- Centre piece of a universal joint that serves both ankles and the waist of a humanoid robot. Its two axes must meet in one point, the datum.
- Along y: a ground pin of 9.98 mm, 50 long, passes right through. It must slide in by hand.
- Along x: two pins enter from either side. Each has a 7.98 mm spigot that ends 5.3 from the centre, and a 9.98 mm shoulder that is drawn against this part. An M4 screw through each of them, into a thread in the pin along y, draws it tight and holds all three pins, so the holes along x must open into the one along y.
- Thrust faces: bush flanges 18 mm across, at x = ±12.5 and y = ±17.5.
- Load: up to 3.6 kN along z, passed from the x pins to the y pin. Motion: up to 58° about x and 25° about y.
- Room: 22 mm below the centre, 28 above.
- Number: 600 a year.

The joint must be small and carry 3.6 kN, so the piece is a solid block of 42CrMo4. It is milled, and both pin holes are reamed.

The thrust faces settle its length and width: 24.9 mm along x and 34.9 along y, which leaves 0.05 mm to each flange. The height is 16 mm, which puts 3 mm of steel above and below the 10 mm hole. Its corners then swing within 21 mm of the centre and clear the room on both sides.

The holes along x are 8 mm, smaller than the pins' shoulders, so each pin can be pulled tight against a flat face. Between the chamfers a spigot bears over about 6 mm: 1,800 / (8 × 6) = 38 MPa on average.

In plan the x faces are 18 mm long, like the flanges that they meet. From there the block narrows to 16 mm at its y ends. Every hole has a 0.5 mm chamfer, so the pins start easily.

The model, in OpenSCAD:

```openscad
// Cross.

$fn = 96;

SLIP = 0.05;
LEAD_IN = 0.5;
eps = 0.01;

PIN = 10;
EAR_GAP = 13.5;
LUG_GAP = 18.5;
BUSH_FLANGE = 1;
PIN_SPIGOT = 8;
CROSS_HALF = [for (gap = [EAR_GAP, LUG_GAP]) gap - BUSH_FLANGE - SLIP];

// A through bore along z, from -half to half, with both mouths chamfered.
module bore(d, half) {
    rotate_extrude()
        polygon([
            [0, -half - eps],
            [d / 2 + LEAD_IN + eps, -half - eps],
            [d / 2, -half + LEAD_IN],
            [d / 2, half - LEAD_IN],
            [d / 2 + LEAD_IN + eps, half + eps],
            [0, half + eps]
        ]);
}

module cross() {
    x = CROSS_HALF[0];
    y = CROSS_HALF[1];
    difference() {
        translate([0, 0, -8])
            linear_extrude(16)
                polygon([
                    [8, -y], [x, -9], [x, 9], [8, y],
                    [-8, y], [-x, 9], [-x, -9], [-8, -y]
                ]);
        rotate([90, 0, 0]) bore(PIN, y);
        rotate([90, 0, 90]) bore(PIN_SPIGOT, x);
    }
}

cross();
```
